A hand valve for natural gas seals its stem with a ring of soft packing. This part presses on the packing, and is tightened again as the packing wears.

- Datum: the front end of the valve's neck, which is threaded M18 × 1 outside.
- A loose sleeve, 12 mm across, stands 2 mm proud of the neck when the packing is new. Push it inwards.
- A 6 mm stem passes through the middle, turns, and moves 4.5 mm along its axis.
- A panel nut fills the neck from 19 to 24 mm behind the datum. A knob begins 14 mm in front of it.
- At least 1.5 mm of take-up for wear.
- Turned with an open spanner from in front of the panel.
- Gas at 2 kPa, indoor air.
- 200 a year.

Gas pressure hardly matters: 2 kPa on the packing's 87 mm² is 0.2 N. The squeeze from the spanner is the real load, and a fine thread with a flat floor handles it.

The nut is a cap made from 22 mm hexagon bar. Over the M18 thread that leaves 2 mm of metal at the flats. The skirt is 14 mm deep and reaches 12 mm down the neck, so it starts 7 mm clear of the panel nut, and is still 5 mm clear when the take-up is used. The whole 2 mm of take-up is usable before the floor meets the neck.

The floor is 3 mm thick. Its 6.5 mm hole passes the stem freely but covers the sleeve's end. Behind the floor a relief, 18.4 mm across and 3 mm wide, gives the threading tool somewhere to run out; 11 mm of thread remains.

303 turns cleanly, and the nut is neither welded nor in the hot gas. Bar with the spanner flats already on it needs only boring, relieving and screw-cutting.

CAD program (CadQuery, mm):

```python
"""Gland nut.

z = 0 is the inner face of the floor, which presses on the sleeve: 2 mm in front of the neck's end
when the packing is new. +z points to the knob.
"""

import math
import cadquery as cq

BONNET_THREAD = (18, 1)
LEAD_IN = 0.3
GLAND_FLATS, GLAND_DEEP, GLAND_WALL, GLAND_RELIEF, GLAND_HOLE = 22, 14, 3, (18.4, 3), 6.5


def turned(*profile):
    """A profile of (radius, z), revolved about z."""
    return cq.Workplane("XZ").polyline(profile).close().revolve(360, (0, 0), (0, 1))


def hexagon(flats, low, high):
    """A hexagon with its corners chamfered at 30 degrees."""
    corner = flats * 0.58
    drop = (corner - flats * 0.48) * math.tan(math.radians(30))
    blank = (
        cq.Workplane("XY", origin=(0, 0, low))
        .polygon(6, flats / math.cos(math.radians(30)))
        .extrude(high - low)
    )
    return blank.intersect(
        turned((0, low), (flats * 0.48, low), (corner, low + drop), (corner, high - drop), (flats * 0.48, high), (0, high))
    )


relief = (
    cq.Workplane("XY", origin=(0, 0, -GLAND_RELIEF[1]))
    .circle(GLAND_RELIEF[0] / 2)
    .extrude(GLAND_RELIEF[1])
)

nut = (
    hexagon(GLAND_FLATS, -GLAND_DEEP, GLAND_WALL)
    .cut(cq.Workplane("XY", origin=(0, 0, -GLAND_DEEP)).circle(BONNET_THREAD[0] / 2).extrude(GLAND_DEEP))
    # The chamfer at the mouth of the hole.
    .faces("<Z")
    .edges(cq.selectors.RadiusNthSelector(0))
    .chamfer(LEAD_IN)
    .cut(relief)
    .cut(cq.Workplane("XY").circle(GLAND_HOLE / 2).extrude(GLAND_WALL))
)

result = nut
```
